Design the left side wall, with landing gear, of a 23 g indoor toy helicopter. Coordinates in mm: x aft of the mast, y out from the middle plane, z above the floor.

- Gear case, side at y 7.5: 1.62 hole at x -2.2, z 24.4; 1.2 screw at x 22.6, z 31.8.
- Right wall: meets at y 0; its 1.4 screw reaches y 3.8 at x -18.3, z 19.
- Circuit board, 14 wide, 0.8 thick, underside z 15: ears 2 wide, 1.2 long at x -24.5 and -12.2. Charging pushes the rear one up with 17.5 N.
- Motor, 7 across at x 2.6, rim at z 14.1: allow 0.2 of drop.
- Canopy rib, 0.7 thick, enters from the front at z 23 to x -25.
- Tail strut: 1.4 pin, 1.8 long up to its 1.5 barb, at x 14.1, z 16, y 11.6.
- Leads reach y 10.5 between x -16 and -5.

Ground contact 17 from the middle plane. Falls of 1 m. 500,000 a year.

One PP moulding does all of this: tough in falls, light, and free of extra fasteners. The plate is 0.71 mm thick, bowed outward to clear the leads, and pierced with windows.

Two legs run down to a 1.6 mm skid, thickened to 2.1 mm where they join it.

The board's ears sit in pockets in two hollow lugs. At the rear lug, 17.5 N acts about 3.6 mm from the plate. On a section modulus near 3.9 mm³ that is 16 MPa, within PP's reach. A web carries part of it into the tie tube.

The tie tube has a 1.1 mm pilot for the 1.4 mm screw. A 1.5 mm post locates the frame in the case, so one screw is enough there. A rib ends 0.1 mm under the motor's rim. The strut's hole is 1.37 mm, so its barb must be pressed through and catches behind the wall. A notch 0.9 mm high takes the canopy's rib.

The part in FreeCAD (millimetres):

```python
"""Left frame."""

import math
import FreeCAD as App
import Part
from FreeCAD import Vector

LEFT, RIGHT = 1, -1  # the left side lies toward -y
DRAFT = 1
THIN_WALL = 0.71
PIN_PRESS = 0.03
PIVOT_PLAY = 0.2
FLOAT = 0.1  # end float
RAIL_Z = 23
RAIL_TO = -25
RAIL_T = 0.7
CASE_HALF = 7.5
CASE_TOP = 45.3
SCREW_L = 6
SCREW_PILOT = 1.1
SCREW_CLEAR = 1.55
SMALL_CLEAR = 1.35
SMALL_SEAT = 0.9
WELL_D = 2.9
SMALL_WELL_D = 2.5
SCREW_SEAT = 2.2
FRAME_SCREW_AT, FRAME_POST_AT, FRAME_POST_D, FRAME_PIN_D, FRAME_PIN_L = (22.6, 31.8), (-2.2, 24.4), 2.1, 1.5, 1.8  # the screw in each frame's round recess, and the locating post
FRAME_PLAN = [(-29, 9.2), (-6, 12.3), (8, 11.7), (26, 8.9)]  # x, half width outside: a bow and a straight
FRAME_OUTLINE = [(-28, 13.8, 1), (-20, 12, 2), (-11, 12, 8), (0, 9.7, 22), (7.8, 12, 1), (15.2, 12, 2), (26, 33, 2.2), (21.6, 35, 2.2), (12.4, 25.9, 1.5), (-4.5, 25.9, 1.5),
                 (-7, 27.3, 1.5), (-17, 27.3, 3), (-28, 25.4, 1)]
FRAME_WINDOWS = [[(-15, 20.8, 1), (-6.4, 20, 0.6), (-6.4, 25.4, 0.6), (-15, 25.4, 1)], [(3.4, 13, 0.5), (7.2, 13, 0.5), (7.2, 20.6, 0.5), (3.4, 20.2, 1)],
                 [(-12.8, 18.6, 0.4), (-7, 14.8, 2), (-2.6, 16.8, 0.7)]]
NOSE_WINDOW = [(-26.4, 17.6, 1), (-21.6, 17.6, 1), (-21.6, 21.4, 1), (-26.4, 21.4, 1)]  # it lightens the frame under the canopy
FRAME_SLOTS = [(-0.4, 18, 4.6, 2.5, 90), (12.6, 18.9, 4.8, 1, 0), (16.8, 24.8, 2.8, 1, 10), (19.2, 27.4, 2.4, 1.1, 20), (17.6, 20.6, 5.4, 0.8, 63)]  # x, z, length, width, angle
TRACK, SKID_D, SKID_FROM, SKID_TO, CUFF_D, CUFF_L = 34, 1.6, -24, 17, 2.1, 5.8
LEG_TOP, LEG_T = 12.4, 1.1
LEGS = [(-17.2, 5.2, -19.3, 3.3), (10.6, 5, 8.3, 3.2)]  # x and width at the top, x and width at the skid
STRUT_PAD_AT, STRUT_PAD_D, STRUT_PAD_Y = (14.1, 16), 3.6, 11.6
TIE_AT, TIE_D = (-18.3, 19), 4.4  # the tube through which a screw ties the frames together
USB_X = -12.2  # the charging socket stands between the board's rear ears, which take the plug's push
LUG_X = (-24.5, USB_X)
LUG_W = 3.6
LUG_H = 2.6
EAR_W = 2
REST_Y, REST_T, REST_H, REST_TIP = 1.8, 0.7, 3, 1.2  # rib of the left frame under the motor
STRUT_PIN_D = 1.4
MODULE = 0.3
SHIFT = 0.4
PULL_IN = 0.04  # the centres stand this much closer, as the teeth push the gears apart by their bearings' play
PINION_TEETH = 8
WHEEL_TEETH = 20
SMALL_TEETH = 9
MAIN_TEETH = 36
MOTOR_L = 16
DECK_Z = 30.1
DOUBLE_GEAR_AZIMUTH = -12
BOARD_W = 14
BOARD_T = 0.8
BOARD_Z = 15


def sin(degrees):
    return math.sin(math.radians(degrees))


def cos(degrees):
    return math.cos(math.radians(degrees))


def tan(degrees):
    return math.tan(math.radians(degrees))


def polar(r, degrees):
    return Vector(r * cos(degrees), r * sin(degrees), 0)


def centre_distance(a, b):
    return MODULE * ((a + b) / 2 + SHIFT * (min(a, b) < 12)) - PULL_IN


DOUBLE_GEAR_AT = polar(centre_distance(SMALL_TEETH, MAIN_TEETH), DOUBLE_GEAR_AZIMUTH)
MOTOR_AT = Vector(DOUBLE_GEAR_AT.x - math.sqrt(centre_distance(PINION_TEETH, WHEEL_TEETH) ** 2 - DOUBLE_GEAR_AT.y**2), 0, 0)


def outline(corners, y=0):
    """A closed wire across the body at y, through corners (x, z, radius)."""
    points = [Vector(x, y, z) for x, z, _ in corners]
    bends = []
    for i, corner in enumerate(points):
        radius = corners[i][2]
        before = (points[i - 1] - corner).normalize()
        after = (points[(i + 1) % len(points)] - corner).normalize()
        half = before.getAngle(after) / 2
        reach = radius / math.tan(half)
        middle = corner + (before + after).normalize() * (radius / math.sin(half) - radius)
        bends.append((corner + before * reach, middle, corner + after * reach))
    edges = []
    for i, bend in enumerate(bends):
        if corners[i][2]:
            edges.append(Part.Arc(*bend).toShape())
        edges.append(Part.LineSegment(bend[2], bends[(i + 1) % len(bends)][0]).toShape())
    return Part.Wire(edges)


def rectangle(x, z, w, h, radius, y):
    """A rectangular wire centred on (x, z)."""
    return outline([(x + a * w / 2, z + b * h / 2, radius) for a, b in ((-1, -1), (1, -1), (1, 1), (-1, 1))], y)


def slot(start, end, width, y=0):
    """A slot's wire; start and end (x, z) are the centres of its round ends."""
    start, end = Vector(start[0], y, start[1]), Vector(end[0], y, end[1])
    along = (end - start).normalize() * (width / 2)
    across = Vector(-along.z, 0, along.x)
    return Part.Wire([
        Part.LineSegment(start - across, end - across).toShape(),
        Part.Arc(end - across, end + along, end + across).toShape(),
        Part.LineSegment(end + across, start + across).toShape(),
        Part.Arc(start + across, start - along, start - across).toShape(),
    ])


def rod(start, end, d, d_end=None):
    """A round rod, or a cone if its end has another diameter."""
    start, way = Vector(*start), Vector(*end) - Vector(*start)
    if d_end and d_end != d:
        return Part.makeCone(d / 2, d_end / 2, way.Length, start, way)
    return Part.makeCylinder(d / 2, way.Length, start, way)


def stud(at, start, end, d, draft=0.0):
    """A rod across the body at (x, z), from start to end on the left of the middle plane; with draft it narrows toward its end."""
    return rod((at[0], -start, at[1]), (at[0], -end, at[1]), d, d - 2 * abs(end - start) * tan(draft))


def frame_inside(depth=0.0):
    """All that lies further in than depth under the left frame's outer face."""
    nose, bow, crease, tail = [Vector(x, depth - y, 0) for x, y in FRAME_PLAN]
    arc = Part.Arc(nose, bow, crease).toShape()
    lines = Part.makePolygon([crease, tail, Vector(tail.x, 10, 0), Vector(nose.x, 10, 0), nose])
    return Part.Face(Part.Wire([arc] + lines.Edges)).extrude(Vector(0, 0, CASE_TOP))


def frame_y(x):
    """Half the width over the frames' outer faces at x."""
    nose, bow, crease, tail = [Vector(px, py, 0) for px, py in FRAME_PLAN]
    if x > crease.x:
        return crease.y + (tail.y - crease.y) * (x - crease.x) / (tail.x - crease.x)
    circle = Part.Arc(nose, bow, crease).toShape().Curve
    return circle.Center.y + math.sqrt(circle.Radius**2 - (x - circle.Center.x) ** 2)


def leg(top_x, top_w, foot_x, foot_w):
    def section(x, w, z, outer, t):
        points = [Vector(x + a * w / 2, -outer(x + a * w / 2) + b * t, z) for a, b in ((-1, 0), (1, 0), (1, 1), (-1, 1))]
        return Part.makePolygon(points + points[:1])

    foot = [section(foot_x, foot_w, z, lambda x: (TRACK + LEG_T) / 2, LEG_T) for z in (CUFF_D / 2, CUFF_D + 0.1)]
    top = [section(top_x, top_w, z, lambda x: frame_y(x) + 0.1, LEG_T + 0.1) for z in (LEG_TOP - 0.5, LEG_TOP + 0.5)]
    return Part.makeLoft(foot + top, True, True)


def frame_wells(side):
    return [stud(TIE_AT, TRACK / 2, SCREW_SEAT if side == RIGHT else SCREW_L - SCREW_SEAT + 0.2, WELL_D + 0.25, 0.6),
            stud(FRAME_SCREW_AT, TRACK / 2, CASE_HALF + SMALL_SEAT, SMALL_WELL_D)]


def motor_rest():
    """It ends just under the can's rim, so that a hard landing cannot shake the motor out of its pocket."""
    top, reach = DECK_Z - MOTOR_L - FLOAT, TRACK / 2 - REST_Y
    lean = reach * tan(0.6)
    ends = []
    for y, high, more in ((REST_Y, REST_TIP, 0), (TRACK / 2, REST_H + 1, lean)):
        points = [Vector(MOTOR_AT.x - 1 + way * (REST_T / 2 + more), -y, z) for way, z in ((-1, top - high), (1, top - high), (1, top + more), (-1, top + more))]
        ends.append(Part.makePolygon(points + points[:1]))
    return Part.makeLoft(ends, True, True)


side = LEFT

skid_y, skid_z = -TRACK / 2, CUFF_D / 2

# what stands on the inner face
tie = stud(TIE_AT, 0, TRACK / 2, TIE_D, -0.6)
board_y, board_z = -(BOARD_W / 2 + FLOAT), BOARD_Z + BOARD_T / 2
grow = TRACK / 2 * tan(DRAFT)
lugs = [Part.makeLoft([rectangle(x, board_z, LUG_W, LUG_H, 0.5, board_y),
                       rectangle(x, board_z, LUG_W + 2 * grow, LUG_H + 2 * grow, 0.5 + grow, board_y - TRACK / 2)], True, True)
        for x in LUG_X]  # lugs for the board
# a web leads the push of the charging plug into the tie
web_ends = (LUG_X[1] - 1, BOARD_Z + BOARD_T + 0.4), (TIE_AT[0] + 1.2, TIE_AT[1] - 1.2)
web = Part.makeLoft([slot(*web_ends, THIN_WALL, board_y),
                     slot(*web_ends, THIN_WALL + TRACK * tan(0.6), board_y - TRACK / 2)], True, True)
inner = tie.multiFuse(lugs + [web]).removeSplitter()
# the lugs' pockets take the board's ears, and are cored down to the plate
pocket_l = TRACK / 2 - BOARD_W / 2 + 1
pocket_w, pocket_h = EAR_W + PIVOT_PLAY, BOARD_T + PIVOT_PLAY
shrink = 2 * pocket_l * tan(0.6)
inner = inner.cut([Part.makeLoft([rectangle(x, board_z, pocket_w, pocket_h, 0, -BOARD_W / 2),
                                  rectangle(x, board_z, pocket_w - shrink, pocket_h - shrink, 0, -BOARD_W / 2 - pocket_l)], True, True)
                   for x in LUG_X])
studs = [stud(FRAME_POST_AT, TRACK / 2, CASE_HALF, FRAME_POST_D + 0.3, DRAFT),
         stud(FRAME_SCREW_AT, TRACK / 2, CASE_HALF, SMALL_WELL_D + 2 * THIN_WALL)]
if side == LEFT:
    studs.append(motor_rest())
inner = inner.multiFuse(studs).removeSplitter()
inner = inner.common(frame_inside(THIN_WALL / 2))

across = Vector(0, -TRACK, 0)
frame = Part.Face(outline(FRAME_OUTLINE)).extrude(across)
openings = [Part.Face(outline(corners)).extrude(across) for corners in (*FRAME_WINDOWS, NOSE_WINDOW)]
for x, z, length, width, angle in FRAME_SLOTS:
    dx, dz = (length - width) / 2 * cos(angle), (length - width) / 2 * sin(angle)
    openings.append(Part.Face(slot((x - dx, z - dz), (x + dx, z + dz), width)).extrude(across))
# notch for the canopy's rib
openings.append(Part.makeBox(8, TRACK, RAIL_T + 0.2, Vector(RAIL_TO + 0.3 - 8, -TRACK, RAIL_Z - (RAIL_T + 0.2) / 2)))
frame = frame.cut(openings)
frame = frame.common(frame_inside())
frame = frame.cut(frame_inside(THIN_WALL))

skid_ends = SKID_FROM + SKID_D / 2, SKID_TO - SKID_D / 2
skid = [rod((skid_ends[0], skid_y, skid_z), (skid_ends[1], skid_y, skid_z), SKID_D)]
for x, way in zip(skid_ends, (-1, 1)):
    skid.append(Part.makeSphere(SKID_D / 2, Vector(x, skid_y, skid_z), Vector(way, 0, 0), 0, 90, 360))
cuffs = [rod((x - CUFF_L / 2, skid_y, skid_z), (x + CUFF_L / 2, skid_y, skid_z), CUFF_D) for _, _, x, _ in LEGS]
strut_pad = stud(STRUT_PAD_AT, frame_y(STRUT_PAD_AT[0]) - THIN_WALL / 2, STRUT_PAD_Y, STRUT_PAD_D)
pin = stud(FRAME_POST_AT, CASE_HALF, CASE_HALF - FRAME_PIN_L, FRAME_PIN_D)
pin = pin.makeChamfer(0.3, [e for e in pin.Edges if abs(e.CenterOfMass.y + CASE_HALF - FRAME_PIN_L) < 1e-4])
frame = frame.multiFuse([inner] + [leg(*sizes) for sizes in LEGS] + skid + cuffs + [strut_pad, pin]).removeSplitter()

frame = frame.cut([stud(FRAME_SCREW_AT, 0, TRACK, SMALL_CLEAR), stud(STRUT_PAD_AT, 0, TRACK, STRUT_PIN_D - PIN_PRESS), *frame_wells(side)])
frame = frame.cut(stud(TIE_AT, 0, TRACK, SCREW_PILOT if side == LEFT else SCREW_CLEAR))

result = frame.removeSplitter()
Part.show(result)
```
